Neighbouring cells in a battery module are joined in series by a bar that carries 180 A from pole to pole, at no more than 2.5 A/mm² between the joints. The poles are aluminium, 16 mm across and 78 mm apart, and shift slightly as the cells swell, which must not strain them; a moulded sheet round them has fences that leave 45.8 × 108.8 mm for the bar, and an earthed lid 13.8 mm above the poles must stay at least 8 mm from bare metal. Cooling air in the room reaches 35 °C, and the yearly need is 448,000.

Aluminium 1350 conducts well and can be laser-welded to the aluminium poles, which spares a joint between two metals and a bolt at each pole. The bar is 45 × 2 mm: 180 / 90 = 2.0 A/mm², inside the limit.

A flat bar would pass every shift of the cells straight into its welds. So a hump 2.5 mm high crosses the middle, with 45° flanks, and flexes instead. Its top is 4.5 mm above the poles, which leaves 9.3 mm to the lid.

The bar runs 15 mm past each pole's centre, 7 mm beyond the pole's edge, and is 108 mm long. That gives it 0.4 mm of play all round between the fences, so it lies in place for welding without a clamp to locate it. The corners are rounded to 4 mm, and there is a 4 mm hole over each pole's centre. At 448,000 a year it is blanked and formed in a die.

The model, in CadQuery:

```python
"""Cell bar."""

import math
import cadquery as cq

SIDES = (-1, 1)
CELL_PITCH = 78
BAR_W, BAR_T, BAR_END, BAR_R, BAR_HUMP, BAR_CROWN, WELD_HOLE = 45, 2, 15, 4, 2.5, 8, 4


def strip(middle, t, r=None):
    """Section of sheet t thick along a middle line with level ends, with the inside radius r (or t) at each bend."""
    r = r or t
    points = [cq.Vector(*p) for p in middle]
    section = cq.Workplane("XZ").moveTo(points[0].x, points[0].y + t / 2)
    for path in (points, points[::-1]):
        ways = [(b - a).normalized() for a, b in zip(path, path[1:])]
        lefts = [cq.Vector(-w.y, w.x) * (t / 2) for w in ways]
        for k, corner in enumerate(path[1:-1]):
            reach = (r + t / 2) * math.tan(ways[k].getAngle(ways[k + 1]) / 2)
            start = corner - ways[k] * reach + lefts[k]
            at = corner + ways[k + 1] * reach + lefts[k + 1]
            section = section.lineTo(start.x, start.y).tangentArcPoint((at.x, at.y), relative=False)
        near, far = path[-1] + lefts[-1], path[-1] - lefts[-1]
        section = section.lineTo(near.x, near.y).lineTo(far.x, far.y)
    return section.close()


def both_halves(half):
    """A middle line that is symmetric about its first coordinate's zero."""
    return [(-u, v) for u, v in reversed(half)] + half


def hump_section(reach):
    z = BAR_T / 2
    return strip(both_halves([(BAR_CROWN / 2, z + BAR_HUMP), (BAR_CROWN / 2 + BAR_HUMP, z), (reach, z)]), BAR_T)


pitch = CELL_PITCH

bar = hump_section(pitch / 2 + BAR_END).extrude(BAR_W / 2, both=True)
bar = bar.edges("|Z").fillet(BAR_R)
weld_holes = (
    cq.Workplane("XY")
    .pushPoints([(s * pitch / 2, 0) for s in SIDES])
    .circle(WELD_HOLE / 2)
    .extrude(BAR_T, both=True)
)

result = bar.cut(weld_holes)
```
